The turret of a ceiling-hung robot joins its swivel drive to its shoulder. Datum: swivel axis and reducer face; x forward, y left, z away from the ceiling.

- Swivel reducer at z 0: spigot 186 × 6, eight M8 on 203.
- Inside, in grease: a 158 mm gear, z 21 to 37, screw heads to 42. A fixed 55 mm tube passes through, with a 72 × 8 lip seal.
- Swivel motor at x -70, y 70, face z 75: pilot 110, four M8 on 145. Its 48 mm pinion meshes with the gear, so centres matter.
- Shoulder axis along y at x 150, z 205. Reducer face y -32: spigot 186 × 29, sixteen M8 on 204. Like motor, face y 20.
- Shoulder buffers 60 × 44 at y -106: x -20, z 75, facing +z; x 103.5, z 26, tilted 58° forward.
- Swivel stop block on the face z 0 at x -130.4, y 34.9, 135 from the axis: two M12, 60 apart, square to the radius.
- Conduit clamp on a face at x -116: two M5, at y -78.2, z 66.2 and y -37.8, z 25.8. Cable stay on the face z 75: two M4, at x ±7, y -61.
- Peak torques: shoulder 3,000 N m, swivel 1,225.
- 300 a year.

Two drives at right angles, a sealed gear room and three stops want one stiff piece. A weldment would need many joints machined after stress relief; at 300 a year a sand casting in ductile iron is the plainer way, and it stands the blows on the stops.

The mould opens along the shoulder axis, so drum, web and buffer lugs draw freely and a core makes the gear room. The drum is 240 mm across and 52 deep. The reducer's seat is 30 mm deep in one side and that of the motor's pilot 5.5 mm in the other, which leaves a 16.5 mm wall between them.

A web 48 mm thick joins drum and table. Just above the table it is about 150 mm wide, so 3,000 N m gives 3,000,000 / (48 × 150² / 6) = 17 MPa. A tapered gusset props it on the motor side. The table is 28 mm thick over the gear where its top is milled.

The seats of the swivel reducer and its motor are ground to H7, because they set the gears' centres. Two M12 threads take lifting eyes.

The part in FreeCAD (millimetres):

```python
"""Turret. Here z counts from the ceiling, so the swivel reducer's face, the brief's z 0, lies at z 320."""

import math
import FreeCAD as App
import Part
from FreeCAD import Vector

SHOULDER = (150, 525)
DRAFT, STOCK, LEAD_IN, DRILL_POINT = 1.5, 3, 0.5, 140
PLAY = 0.04
WIDE_PLAY = 0.1
PITCH = {4: 0.7, 5: 0.8, 8: 1.25, 12: 1.75}
CENTRE = (0, 0)


def polar(radius, angle, about=CENTRE):
    return about[0] + radius * math.cos(math.radians(angle)), about[1] + radius * math.sin(math.radians(angle))


def ring(number, circle, first=0, about=CENTRE):
    return [polar(circle / 2, first + k * 360 / number, about) for k in range(number)]


def grid(wide, high, about=CENTRE):
    return [(about[0] + a * wide / 2, about[1] + b * high / 2) for a, b in ((-1, -1), (1, -1), (1, 1), (-1, 1))]


def span(u0, u1, v0, v1):
    return [(u0, v0), (u1, v0), (u1, v1), (u0, v1)]


def roomy(pilot):
    """The seat of a pilot; one too wide for the boring head is milled, and has more play."""
    return pilot + (WIDE_PLAY - PLAY) * (pilot > 100)


SERVO_SIZE, SERVO_PILOT, SERVO_PILOT_HIGH, SERVO_CIRCLE, SERVO_SCREW = 130, 110, 5, 145, 8
REDUCER_SPIGOT, REDUCER_SPIGOT_LENGTH, REDUCER_CIRCLE, REDUCER_BOLTS, REDUCER_SCREW = 186, 29, 204, 16, 8
TUBE_SEAL = (72, 8)
PORT_PLUG = (8, 8, 14)  # sealing plug of a grease or oil port: thread, length, head
RING_D, RING_Z = 222, (251, 320)
J1_SPIGOT = 186
J1_SPIGOT_HIGH = 6
J1_CASE_BOLTS = ring(8, 203, 22.5)
J1_MODULE = 2
J1_TEETH = (22, 77)
J1_MOTOR_ANGLE = 135
J1_MOTOR_AT = polar(J1_MODULE * sum(J1_TEETH) / 2, J1_MOTOR_ANGLE)
GEAR_ROOF = 367
J1_PORTS = [(-60, -30), (35, -68)]
J2_PORTS = ring(2, 156, 0, SHOULDER)
TABLE_TOP = 395
TABLE_PLAN = [(-164, -14), (-120, -16, 4), (-118, -92), (88, -92), (92, -40, 4), (140, -34), (142, 0, 0), (138, 115), (-70, 168), (-163, 88), (-166, 0, 0)]
DRUM_D, DRUM_Y = 240, (-32, 20)
TURRET_WEB = [(48, 335), (150, 335), (256, 470), (200, 540), (42, 540)]
TURRET_GUSSET = [(10, [(50, 340), (150, 342), (241, 456), (50, 456)]), (112, [(70, 345), (132, 345), (134, 402), (70, 402)])]
GUSSET_HOLLOW, GUSSET_FLOOR = span(84, 124, 350, 392), 40
CONDUIT_SEAT, CONDUIT_SEAT_AT, CONDUIT_TILT = -116, (-58, 366), 45
STAY_FOOT = 42
STAY_SCREWS = 14
J1_STAY_OFF = 19
J1_STOP_R, J1_STOP_ANGLE = 135, -15
STOP_SCREWS = 60
J2_BUFFER = (60, 44)
BUFFER_SCREWS = ring(2, 22, 90)
J2_BUFFER_Y = -106
LUG_END = -130
J2_BUFFER_SEATS = [(-20, TABLE_TOP, 0), (103.5, 346, 58)]  # x, z and tilt of the rear and the front one
BUFFER_LUGS = [span(-58, 18, 354, TABLE_TOP + 7), [(52, 314), (131, 314), (90, 380), (52, 380)]]
EYEBOLT, DRUM_EYE_AT, TABLE_EYE_AT = 12, (SHOULDER[0], 5), (-88, -46)  # threads for two lifting eyes
CLAMP_SCREWS = 57
DRAIN = 6.6
TABLE_DRAINS = [(-88, -80), (30, 128), (-152, 10)]


def spot(side, level, at=CENTRE):
    u, v = at[0], at[1]
    return {"x": Vector(level, u, v), "y": Vector(u, level, v), "z": Vector(u, v, level)}[side[-1]]


def sign(side):
    return 1 if side[0] == "+" else -1


def on(side, level, at=CENTRE):
    """The place of a piece whose z axis stands out of that side."""
    x = Vector(0, 1, 0) if side[1] == "x" else Vector(1, 0, 0)
    z = spot(side, sign(side))
    return App.Placement(spot(side, level, at), App.Rotation(x, z.cross(x), z, "ZXY"))


def rounded(corners, radius, inset=0):
    """Start, middle and end of the arc at each corner; a corner may name its own radius."""
    arcs = []
    for before, (u, v, *own), after in zip([corners[-1], *corners], corners, [*corners[1:], corners[0]]):
        p, r = Vector(u, v, 0), own[0] if own else radius
        if r == 0:
            arcs.append([p] * 3)
            continue
        a = (Vector(before[0], before[1], 0) - p).normalize()
        b = (Vector(after[0], after[1], 0) - p).normalize()
        half, inward = math.acos(a.dot(b)) / 2, (a + b).normalize()
        centre = p + inward * (r / math.sin(half))
        arc = (p + a * (r / math.tan(half)), centre - inward * r, p + b * (r / math.tan(half)))
        arcs.append([centre + (q - centre) * (1 - inset / r) for q in arc])
    return arcs


def outline(axis, level, corners, radius=0, inset=0):
    """A polygon with round corners, across that axis."""
    arcs, edges = [[spot(axis, level, q) for q in arc] for arc in rounded(corners, radius, inset)], []
    for (start, middle, end), following in zip(arcs, [*arcs[1:], arcs[0]]):
        if (end - start).Length > 1e-6:
            edges.append(Part.Arc(start, middle, end).toShape())
        if (following[0] - end).Length > 1e-6:
            edges.append(Part.LineSegment(end, following[0]).toShape())
    return Part.Wire(edges)


def prism(axis, start, end, corners, radius=0):
    return Part.Face(outline(axis, start, corners, radius)).extrude(spot(axis, end - start))


def lofted(axis, rows, radius):
    """A faceted body through (level, corners) rows."""
    return Part.makeLoft([outline(axis, level, corners, radius) for level, corners in rows], True, True)


def lean(height):
    return abs(height) * math.tan(math.radians(DRAFT))


def round_end(half, end, edge):
    """Rounds the outer edges of the face at y = end."""
    return half.makeFillet(edge, [e for e in half.Edges if abs(e.CenterOfMass.y - end) < 1e-3])


def slab(parting, ends, corners, radius, edge):
    """A polygon drawn along y from the parting to each end with draft, its outer edges rounded."""
    halves = []
    for end in ends:
        base = outline("y", parting, corners, radius)
        top = outline("y", end, corners, radius, lean(end - parting))
        halves.append(round_end(Part.makeLoft([base, top], True, True), end, edge))
    return halves[0].fuse(halves[1:]) if halves[1:] else halves[0]


def boss(parting, ends, d, at, edge):
    """A disc drawn along y in the same way; its seam points down, into the web."""
    halves, seam = [], Vector(0, 0, -1)
    for end in ends:
        way = Vector(0, 1 if end > parting else -1, 0)
        half = Part.makeCone(d / 2, d / 2 - lean(end - parting), abs(end - parting))
        half.Placement = App.Placement(spot("y", parting, at), App.Rotation(seam, way.cross(seam), way, "ZXY"))
        halves.append(round_end(half, end, edge))
    return halves[0].fuse(halves[1:]) if halves[1:] else halves[0]


def roof(start, end, reach=180):
    """The room between two faces across z, both drafted from the parting at y 0 of a mould that opens along y."""
    return prism("x", -1200, 1200, [(0, start), (-reach, start + lean(reach)), (-reach, end - lean(reach)),
                                    (0, end), (reach, end - lean(reach)), (reach, start + lean(reach))])


def spun(rows, place):
    """A body of revolution about z from a closed list of (diameter, z)."""
    points = [Vector(d / 2, 0, z) for (d, z), before in zip(rows, [rows[-1], *rows]) if (d, z) != before]
    body = Part.Face(Part.makePolygon([*points, points[0]])).revolve(Vector(0, 0, 0), Vector(0, 0, 1), 360)
    body.Placement = place
    return body


def hole_rows(d, depth, kind):
    point = 1 / math.tan(math.radians(DRILL_POINT / 2)) / 2
    if kind == "tap":
        pitch = PITCH[d]
        core, drilled = round(d - pitch + 0.01, 1), depth + 2 * pitch
        return [(0, 0), (d, 0), (d, -depth), (core, -depth), (core, -drilled), (0, -drilled - core * point)]
    return [(0, 0), (d, 0), (d, -depth), (0, -depth - d * point * (kind == "drill"))]


# Each machined feature is a list of the solids that it takes away.


def seat(side, level, d, depth, at=CENTRE, fit=False):
    """Round recess; a fit is H7 with a lead-in"""
    lead = LEAD_IN * fit
    return [spun([(0, 0), (d + 2 * lead, 0), (d, -lead), (d, -depth), (0, -depth)], on(side, level, at))]


def pocket(side, level, corners, radius, depth):
    return [prism(side[1], level, level - sign(side) * depth, corners, radius)]


def holes(side, level, points, d, depth, kind="drill", frame=App.Placement()):
    """kind: drill, flat or tap"""
    return [spun(hole_rows(d, depth, kind), frame * on(side, level, at)) for at in points]


def zero_mark(side, level, at):
    """One of two dimples that line up across a joint at its zero; the encoder gives the rest within the motor's turn"""
    return holes(side, level + sign(side), [at], 3, 2)


def tilted(frame, points):
    """(x, z) points of a frame that is turned about y."""
    return [(p.x, p.z) for p in (frame.multVec(Vector(u, 0, v)) for u, v in points)]


def motor_seat(side, level, pilot, at, turn=0):
    return [seat(side, level, pilot, SERVO_PILOT_HIGH + 0.5, at, True),
            holes(side, level, ring(4, SERVO_CIRCLE, 45 + turn, at), SERVO_SCREW, 1.75 * SERVO_SCREW, "tap")]


def reducer_seat(level, at):
    return [seat("-y", level, roomy(REDUCER_SPIGOT), REDUCER_SPIGOT_LENGTH + 1, at, True),
            holes("-y", level, ring(REDUCER_BOLTS, REDUCER_CIRCLE, 0, at), REDUCER_SCREW, 2.5 * REDUCER_SCREW + 1, "tap")]


def ports(side, level, points, through, rough):
    """Tapped lubricant ports, spot-faced where the casting is rough."""
    d, length, head = PORT_PLUG
    return [holes(side, level + sign(side) * rough, points, head + 2, rough, "flat"),
            holes(side, level, points, round(d - PITCH[d], 1), through), holes(side, level, points, d, length + 2, "tap")]


def turret_core():
    """The room of the centre gear and its grease"""
    low = RING_Z[1] - 8
    gear = Part.makeCylinder(80, 363 - low, Vector(0, 0, low))
    tube = Part.makeCylinder(26, TABLE_TOP + 10 - low, Vector(0, 0, low))
    return gear.fuse([tube, prism("z", 348, 363, span(-140, -50, 14, 56), 10)]).removeSplitter()


def turret_skin():
    low = RING_Z[1] - 10
    skin = prism("z", low, TABLE_TOP + 10, TABLE_PLAN, 12)
    skin = skin.fuse(Part.makeCylinder(RING_D / 2 + 1, TABLE_TOP + 10 - low, Vector(0, 0, low))).removeSplitter()
    skin = skin.common(roof(RING_Z[1] - 5, TABLE_TOP + 6)).removeSplitter()
    skin = skin.fuse(slab(0, [DRUM_Y[0] + 2, DRUM_Y[1] - 2], TURRET_WEB, 12, 4)).removeSplitter()
    skin = skin.fuse(lofted("y", TURRET_GUSSET, 8)).removeSplitter()
    skin = skin.fuse([slab(0, [LUG_END], corners, 8, 3) for corners in BUFFER_LUGS]).removeSplitter()
    skin = skin.cut(slab(132, [GUSSET_FLOOR], GUSSET_HOLLOW, 10, 4))
    skin = skin.fuse(boss(0, [DRUM_Y[0] - STOCK, DRUM_Y[1] + STOCK], DRUM_D, SHOULDER, 7)).removeSplitter()
    return skin.cut(boss(DRUM_Y[0] - STOCK, [DRUM_Y[0] + REDUCER_SPIGOT_LENGTH - 2], REDUCER_SPIGOT - 2 * STOCK, SHOULDER, 3))


J1_STAY_SCREWS = ring(2, STAY_SCREWS, 0, (0, -J1_STAY_OFF - STAY_FOOT))
TURRET_CLAMP_SCREWS = ring(2, CLAMP_SCREWS, 90 + CONDUIT_TILT, CONDUIT_SEAT_AT)
J2_BUFFERS = [App.Placement(Vector(x, J2_BUFFER_Y, z), App.Rotation(Vector(0, 1, 0), tilt)) for x, z, tilt in J2_BUFFER_SEATS]
DRUM_TOP = SHOULDER[1] + DRUM_D / 2
TURRET_DRAINS = [holes("+z", TABLE_TOP + 8, TABLE_DRAINS, DRAIN, 46), holes("-z", RING_Z[1] - 6, TABLE_DRAINS, DRAIN, 46)]
TURRET_CUTS = [
    [Part.makeBox(2600, 2600, 100, Vector(-1300, -1300, RING_Z[1] - 100))],
    seat("-z", RING_Z[1], J1_SPIGOT, J1_SPIGOT_HIGH + 0.5, fit=True), seat("-z", RING_Z[1] + J1_SPIGOT_HIGH + 0.5, 168, 35.5),
    seat("-z", GEAR_ROOF - 5, 168, 5), seat("-z", GEAR_ROOF, *TUBE_SEAL, fit=True), seat("-z", GEAR_ROOF + TUBE_SEAL[1], 58, 29),
    holes("-z", RING_Z[1], J1_CASE_BOLTS, 8, 19, "tap"),
    holes("-z", RING_Z[1], ring(2, STOP_SCREWS, J1_STOP_ANGLE + 90, polar(-J1_STOP_R, J1_STOP_ANGLE)), 12, 22, "tap"),
    pocket("+z", TABLE_TOP + 8, ring(4, 196, 0, J1_MOTOR_AT), 10, 8), pocket("+z", TABLE_TOP + 8, span(-15, 15, -78, -10), 9, 8),
    pocket("+z", TABLE_TOP + 8, grid(J2_BUFFER[0] + 22, J2_BUFFER[1] + 12, (J2_BUFFER_SEATS[0][0], J2_BUFFER_Y)), 10, 8),
    *[cut for level, at in ((TABLE_TOP, TABLE_EYE_AT), (DRUM_TOP - 2, DRUM_EYE_AT)) for cut in (holes("+z", level + 8, [at], 30, 8, "flat"), holes("+z", level, [at], EYEBOLT, 22, "tap"))],
    *motor_seat("+z", TABLE_TOP, SERVO_PILOT, J1_MOTOR_AT, J1_MOTOR_ANGLE), holes("+z", TABLE_TOP - 5.5, [J1_MOTOR_AT], 50, 59, "flat"),
    holes("+z", TABLE_TOP, J1_STAY_SCREWS, 4, 10, "tap"), *ports("+z", TABLE_TOP, J1_PORTS, 29, 8),
    seat("-y", DRUM_Y[0] - STOCK - 1, DRUM_D + 2, STOCK + 1, SHOULDER), *reducer_seat(DRUM_Y[0], SHOULDER),
    pocket("-y", LUG_END, tilted(J2_BUFFERS[1], span(-42, 42, 0, 22)), 10, J2_BUFFER[1] + 4),
    pocket("+y", DRUM_Y[1] + STOCK + 1, grid(SERVO_SIZE + 4, SERVO_SIZE + 4, SHOULDER), 10, STOCK + 1),
    *motor_seat("+y", DRUM_Y[1], roomy(SERVO_PILOT), SHOULDER), holes("+y", DRUM_Y[1] - 5.5, [SHOULDER], 40, 18, "flat"), *ports("+y", DRUM_Y[1], J2_PORTS, 23, STOCK + 1),
    pocket("-x", CONDUIT_SEAT - 6, span(-104, -22, 316, 410), 10, 6), holes("-x", CONDUIT_SEAT, TURRET_CLAMP_SCREWS, 5, 12, "tap"),
]
TURRET_HOLES = [*[holes("+z", 0, BUFFER_SCREWS, 8, 21, "tap", frame) for frame in J2_BUFFERS], zero_mark("+y", 150, (0, RING_Z[1] + 8)), zero_mark("+x", SHOULDER[0] + DRUM_D / 2 - 1, (DRUM_Y[0] + 8, SHOULDER[1]))]

turret = turret_skin().cut(turret_core()).removeSplitter()
for cut in TURRET_DRAINS + TURRET_CUTS + TURRET_HOLES:
    turret = turret.cut(cut)

result = turret
Part.show(result)
```
